Three rods carry each large wheel of a toy robot at a distance from its drive disc. The child pushes them in and pulls them out by hand.

- The faces of disc and hub are 37.5 mm apart.
- Both are 5 mm thick, with 3.6 mm through holes that widen to 4.2 mm over the last 0.8 mm.
- The three rods stand on a 5.6 mm radius round the wheel's axis.
- Drive torque on the wheel: up to 4.1 mN m.
- Pull along the worst rod: 2.2 N from the toy's weight. Under a hard push it should let go rather than break.
- It should fit either way round.
- 1,200,000 a year.

Each end is a 3.55 mm pin, split by a 1.4 mm slot, with two 0.3 mm barbs that spring out in the hole's wide mouth. Passing the bore strains the halves by about 1.5 × 1.08 × 0.3 / 4.6² = 2.3 %. Acetal recovers from that many times, where ABS would craze. I estimate 18 N to pull an end out, eight times the load from the toy's weight; that needs a test.

Shoulders 4.5 mm across stand 37.5 mm apart and stop on the two faces. The barbs' slopes draw them home, so the wheel doesn't rattle. Torque adds only 4.1 / (3 × 5.6) = 0.24 N across each rod.

Between the shoulders the rod is 4.2 mm thick, with five shallow grooves that make six beads. Both ends are alike. The rod lies in the mould's parting with its slots along the pull, so no slides are needed.

The part in CadQuery (millimetres):

```python
"""Rod. Six beads between two split pins, from its shoulder at z = 0."""

import cadquery as cq

HOLE = 3.6
LINK = 5  # thickness of every link
SLIP = 0.05  # a pin is this much smaller than its hole
SPLIT = (1.4, 4.6)  # width of the slot, its depth behind the barbs
BARB = (0.3, 1.8, 1)  # height over the hole's edge, width, length
PRELOAD = 0.06  # the barbs' slopes draw the pin's shoulder home by this much
MOUTH = 0.8  # depth of a link's mouth, to the straight bore
SHOULDER = 4.5  # stops on the link's face, 0.15 round its mouth
LEAD = 0.2  # the barbs' slopes start this far inside the hole's edge, within the pin
TIP = 0.4  # chamfer at a pin's end
PIN = HOLE - SLIP
RING_X = 67
ROD_D = 4.2
ROD_BEADS = 6
DISC_X = 24.5
ROD_LENGTH = RING_X - DISC_X - LINK


def turned(*profile):
    """A round body through (radius, z) corners, closed along the z axis."""
    points = [(0, profile[0][1]), *profile, (0, profile[-1][1])]
    return cq.Workplane("XZ").polyline(points).close().revolve(360, (0, 0, 0), (0, 1, 0))


def barbs():
    """Two barbs along x on a pin that points to +z; the straight bore that they snap out of ends at z = 0."""
    r, (high, width, length) = HOLE / 2, BARB
    ring = turned((r - LEAD, -LEAD - PRELOAD), (r + high, high - PRELOAD), (r + high, high + 0.05), (r - SLIP - 0.02, length))
    return ring.intersect(cq.Workplane().box(2 * HOLE, width, 4 * length))


def split():
    """The slot between those barbs, round at its root, up to the pin's tip."""
    half, reach = SPLIT[0] / 2, BARB[2]
    root = half - SPLIT[1]
    return (
        cq.Workplane("XZ")
        .moveTo(-half, reach)
        .lineTo(-half, root)
        .threePointArc((0, root - half), (half, root))
        .lineTo(half, reach)
        .close()
        .extrude(LINK, both=True)
    )


def at_ends(tool):
    """The tool at the lower pin, pointing down, and at the upper pin."""
    lower = tool.rotate((0, 0, 0), (1, 0, 0), 180).translate((0, 0, -catch))
    return lower, tool.translate((0, 0, ROD_LENGTH + catch))


r, bead, catch = ROD_D / 2, ROD_LENGTH / ROD_BEADS, LINK - MOUTH
grooves = [p for k in range(1, ROD_BEADS) for p in ((r, k * bead - 0.55), (r - 0.35, k * bead - 0.2), (r - 0.35, k * bead + 0.2), (r, k * bead + 0.55))]
tip = -catch - BARB[2]
end = [(PIN / 2 - TIP, tip), (PIN / 2, tip + TIP), (PIN / 2, 0), (SHOULDER / 2, 0), (SHOULDER / 2, 0.6), (r, 1.2)]

rod = turned(*end, *grooves, *((u, ROD_LENGTH - z) for u, z in end[::-1]))
for pair in at_ends(barbs()):
    rod = rod.union(pair)
for slot in at_ends(split()):
    rod = rod.cut(slot)

result = rod
```
